Two hook shafts on a gripper are linked so that they open together, and the link's length must be set when the gripper is assembled. This part is its adjustable end. At one end it holds a rod-end bearing with an M10 stud, 18 mm long. At the other it enters a long link body, whose end has an M16 thread, 40 mm deep. From the rod end's shoulder to the mouth of the body is nominally 164 mm, to be set by about 10 mm either way and then locked. The force is up to 1.1 kN, push and pull. One goes into each of 200 grippers a year.

Setting a length and locking it is a job for a thread and a nut. The rod is 16 mm bright C45 bar, the size of the body's thread, so the thread is cut without turning the bar down first.

It is 190 mm long: 164 mm outside and 26 mm in the body. The M16 thread runs for 55 mm. With a lock nut of about 15 mm on it, 14 mm of thread is left to screw further in. Screwed out by 10 mm, the rod still has 16 mm of grip, one diameter.

The other end is tapped M10, 24 mm deep, so the rod end's stud seats on its shoulder before it bottoms.

A plain round bar would have nothing for a spanner to hold while its length is set and the lock nut tightened. Held by the rod end instead, it would turn with the nut and unscrew the M10 stud. So the rod has two milled flats, 13 mm across and 15 mm long, that begin 40 mm from the rod end's shoulder, clear of the tapped hole and of the M16 thread. They leave 182 mm² of section, more than the thread's 157 mm².

At 1.1 kN the thread's core sees about 7 MPa. Facing, chamfering and threading are done on the lathe, the flats are milled after that, and nickel protects the bar.

The part in CadQuery (millimetres):

```python
"""Tie rod."""

import math
import cadquery as cq

PITCH = {3: 0.5, 4: 0.7, 5: 0.8, 6: 1, 8: 1.25, 10: 1.5, 12: 1.75, 16: 2, 20: 2.5}
TAP_DRILL = {3: 2.5, 4: 3.3, 5: 4.2, 6: 5, 8: 6.8, 10: 8.5, 12: 10.2, 16: 14, 20: 17.5}
DRILL_POINT = 118
TIE_ROD_D = 16
TIE_ROD_L = 190
FLATS_W, FLATS_L, FLATS_Z = 13, 15, 40  # spanner flats: across, length, and start from the rod end's shoulder


def tapped_hole(size, depth):
    """The room that a tapped hole leaves, rising from the origin."""
    r, core = size / 2, TAP_DRILL[size] / 2
    slope = math.tan(math.radians(90 - DRILL_POINT / 2))
    end = depth + 3 * PITCH[size]
    return (
        cq.Workplane("XZ")
        .polyline([(0, 0), (r, 0), (r, depth), (core, depth), (core, end), (0, end + core * slope)])
        .close()
        .revolve(360, (0, 0), (0, 1))
    )


tie_rod_bar = (
    cq.Workplane("XY")
    .circle(TIE_ROD_D / 2)
    .extrude(TIE_ROD_L)
    .faces("<Z or >Z")
    .edges()
    .chamfer(1.3)
    .cut(tapped_hole(10, 24))
)

# A spanner holds the rod here while its length is set and the lock nut tightened.
spanner_flats = (
    cq.Workplane("XY", origin=(0, 0, FLATS_Z))
    .rarray(FLATS_W + TIE_ROD_D, 1, 2, 1)
    .rect(TIE_ROD_D, TIE_ROD_D)
    .extrude(FLATS_L)
)

result = tie_rod_bar.cut(spanner_flats)
```
